The output bush of a robot's wheel gearbox needs a steady holder in the thin zinc face, because the wheel hangs outside it and presses with 50 N at 23.6 mm from that face. Measured outward from the face, the holder fits a 10.00 mm bore through 4 mm of zinc and takes a bush 8.02 mm across and 10 mm long; the 5.97 mm shaft carries a turning shim at -4.8 mm and a retaining clip, 11 mm across, at +6.1 mm, and a bracket 1.5 mm thick surrounds the holder with a slot 13 mm wide. The part is visible and handled in dry rooms, and 6,000 are made a year.

The wheel's load puts 50 × 28.3 / 10 = 141 N on the outer end of the bush, so the holder must support its whole length. It therefore reaches from -4.7 to +6 mm, which leaves 0.1 mm to the shim and to the clip.

The inner part is 10.03 mm across for a press fit. At the face it steps out to 12 mm. The shoulder sets the depth and helps against tilting, and it still passes the 13 mm slot.

The 8 mm bore stops at 5.3 mm, where a lip with a 6.4 mm mouth halts the bush and clears the shaft by 0.2 mm all round. Free-cutting steel turns quickly from bar. Seat and bore are cut in one holding so that they run true, and nickel plating protects the visible end.

The model, in CadQuery:

```python
"""Sleeve. The boss on the gearbox face, which holds the output bush; its shoulder lies at z = 0."""

import cadquery as cq

SLEEVE_D, SLEEVE_OUT, SEAT_D, SLEEVE_IN, SLEEVE_TIGHT = 12, 6, 10, 4.7, 0.03
BEARING_D = 8
BEARING_L = 10
SLEEVE_MOUTH_D = 6.4
LEAD_IN = 0.3

bore, mouth, seat, boss, lip = BEARING_D / 2, SLEEVE_MOUTH_D / 2, (SEAT_D + SLEEVE_TIGHT) / 2, SLEEVE_D / 2, BEARING_L - SLEEVE_IN

# Half section of (radius, z), turned about Z
sleeve = (
    cq.Workplane("XZ")
    .polyline([
        (bore, LEAD_IN - SLEEVE_IN), (bore + LEAD_IN, -SLEEVE_IN), (seat - LEAD_IN, -SLEEVE_IN), (seat, LEAD_IN - SLEEVE_IN), (seat, 0), (boss, 0),
        (boss, SLEEVE_OUT - LEAD_IN), (boss - LEAD_IN, SLEEVE_OUT), (mouth, SLEEVE_OUT), (mouth, lip), (bore, lip),
    ])
    .close()
    .revolve(360, (0, 0, 0), (0, 1, 0))
)

result = sleeve
```
